Shelves in a refrigerator hang on clips, and the clips hang on four posts, two on each side wall. Design the post. Heights are from the refrigerator's base.
- Clip: 1.5 mm thick with two tabs 7.8 wide and 12.7 apart in height. The upper one drops 3.1 behind an edge of the post; the lower one lies on the next edge down and turns up to 3.2 above it; both reach 4.5 mm at most behind its front face. Clips go in and out by hand.
- Load: up to 195 N down on one clip, with a shelf's 24 kg along its back edge, and 1,300 N on one post from seven shelves.
- Wall: chamber floor at 123, clear height to 1,470. It takes 3.5 mm screws at seven points 177.8 apart, the lowest at 261. At each, a spacer 7 mm across fills the gap between the post's face and the wall.
- Shelves slide past 9.5 mm from the wall.
- Shelves should move in steps of 25 mm or less.
- Cold, damp, wiped with 70% ethanol. 12,000 a year.

A clip's two tabs set the pitch: slots every 12.7 mm. With 89 of them in a post and 12,000 posts a year, I punch 1 mm steel from the coil, roll-form it, cut it off and powder-coat it.

The section is a channel 20 mm wide and 6 mm deep. It leaves 5 mm behind the face for the tabs and 3.5 mm in front for the shelves. Slots are 8.4 mm wide, 0.6 more than a tab, and 6.7 mm high. The upper tab needs 1.5 + 3.1 = 4.6 mm to lift off, so it has 2 mm to spare. The lower one rises with it and needs 3.2 + 3.1 = 6.3 mm, which leaves only 0.4, so the slots can't be made lower. 6 mm of steel remains between them. The worst clip presses its edge with 195/(7.8 × 1) = 25 MPa.

The post is 1,220.5 mm long. Seven 4 mm screw holes replace slots, each with a 5 mm long spacer behind it, so that the screw doesn't pull the face in. No clip fits there or in the slot above, so the step across each screw is 38 mm, which misses the 25 asked. To meet it, the screws must leave the column of slots: one side of the channel has to turn out flat on the wall as a 12 mm flange, with the screw holes in it 16 mm beside the middle of the slots. The wall's screw points then move 16 mm sideways at the same heights, the spacers go, and all 96 slots stay open, for steps of 12.7 mm.

The part in CadQuery (millimetres):

```python
"""Shelf post. z = 0 is the middle of its lowest slot, 134 mm above the refrigerator's base; x = 0 is its front face, and the wall lies toward +x."""

import cadquery as cq

PLATE = 1
WALL_X = 264
CLEAR = 4
UPRIGHT_X = 258
UPRIGHT_WIDTH = 20
SLOT_PITCH, SLOT_COUNT, SLOT, SLOT_END = 12.7, 96, (8.4, 6.7), 7
SHELF_STEP = 14
SCREW_SLOTS = range(10, SLOT_COUNT, SHELF_STEP)

depth = WALL_X - UPRIGHT_X
length = SLOT_PITCH * (SLOT_COUNT - 1) + 2 * SLOT_END

# Bent sheet: each inside radius is the plate thickness
inside = (
    cq.Workplane("XY", origin=(PLATE, 0, -SLOT_END))
    .box(depth, UPRIGHT_WIDTH - 2 * PLATE, length, centered=(False, True, False))
    .edges("|Z and <X")
    .fillet(PLATE)
)
upright = (
    cq.Workplane("XY", origin=(0, 0, -SLOT_END))
    .box(depth, UPRIGHT_WIDTH, length, centered=(False, True, False))
    .edges("|Z and <X")
    .fillet(2 * PLATE)
    .cut(inside)
)

slots = (
    cq.Workplane("YZ")
    .pushPoints([(0, SLOT_PITCH * k) for k in range(SLOT_COUNT) if k not in SCREW_SLOTS])
    .rect(*SLOT)
    .extrude(PLATE)
)
screw_holes = (
    cq.Workplane("YZ")
    .pushPoints([(0, SLOT_PITCH * k) for k in SCREW_SLOTS])
    .circle(CLEAR / 2)
    .extrude(PLATE)
)

result = upright.cut(slots).cut(screw_holes)
```
